The lifting frame of our car mover is guided at the top by a pair of links, one each side, 300 a year in all. Each joins a pin on the chassis to a pin on the frame.

Datum: floor, centre plane, x from the frame's front wall. The chassis pin is at x = −398, z = 657.5. The frame pin is at x = −228 and rises from z = 600 to 715. Both pins are 20 mm, fixed in 12 mm lugs whose outer faces are at y = 177. The link runs outboard of them, with 15.8 mm of pin free from y = 178 to a circlip at 193.8. On its way it passes a bulkhead at x = −276 to −266, through a window from y = 177 to 199 and z = 578 to 735. On the right side a proximity switch with an 8 mm face looks at the link's inner face from 1.5 mm away, at x = −256, z = 726, and ends the lift when the link comes up before it.

The worst load is 3 kN, push or pull. It must run without greasing on a wet floor, and a fitter should be able to renew what wears.

The link only has to keep two pins 179.5 mm apart while it swings 37°. The load is small, so wear decides the sizes. I use a flat bar with round ends, laser cut from 15 mm S355, with both bores reamed to 23 mm for wrapped dry bushes. A worn bush presses out, and the link stays in service.

The 15 mm thickness fills the free length of the pins but for 0.8 mm of play, so the bush is as long as it can be: 3,000 / (20 × 15) = 10 MPa. The ends have a 23 mm radius, which leaves 11.5 mm of steel round each bush. The stress there is 3,000 / (23 × 15) = 9 MPa.

The bulkhead window would allow a half width of about 31 mm at the ends of the travel. With 23 mm the link clears its upper and lower edges by 8 mm or more. At full lift the link's upper edge stands at z = 729.8 beside the limit switch, so it covers nearly all of the switch's face; a much narrower bar would not end the lift. A straight bar is stiff sideways too. It is powder coated.

The part in CadQuery (millimetres):

```python
"""Upper link, drawn with the frame down. x and z count from the brief's datum; y = 0 is the middle of its thickness, which stands at y = 185.5 on the left and -185.5 on the right."""

import math
import cadquery as cq

LIFT = 115
LINK_RUN = 170
LINK_FRONT = (-228, 600)
LINK_REAR = (LINK_FRONT[0] - LINK_RUN, LINK_FRONT[1] + LIFT / 2)
LINK_T = 15
BUSH_OD = {12: 14, 20: 23, 25: 28, 30: 34, 45: 50}  # ISO 3547 wrapped bushes, in H7 seats


def heading(a, b):
    return math.degrees(math.atan2(b[1] - a[1], b[0] - a[0]))


middle = ((LINK_FRONT[0] + LINK_REAR[0]) / 2, (LINK_FRONT[1] + LINK_REAR[1]) / 2)

link = (
    cq.Workplane("XZ")
    .pushPoints([middle])
    .slot2D(math.dist(LINK_FRONT, LINK_REAR) + 2 * 23, 2 * 23, heading(LINK_FRONT, LINK_REAR))
    .pushPoints([LINK_FRONT, LINK_REAR])
    .circle(BUSH_OD[20] / 2)
    .extrude(LINK_T / 2, both=True)
)

result = link
```
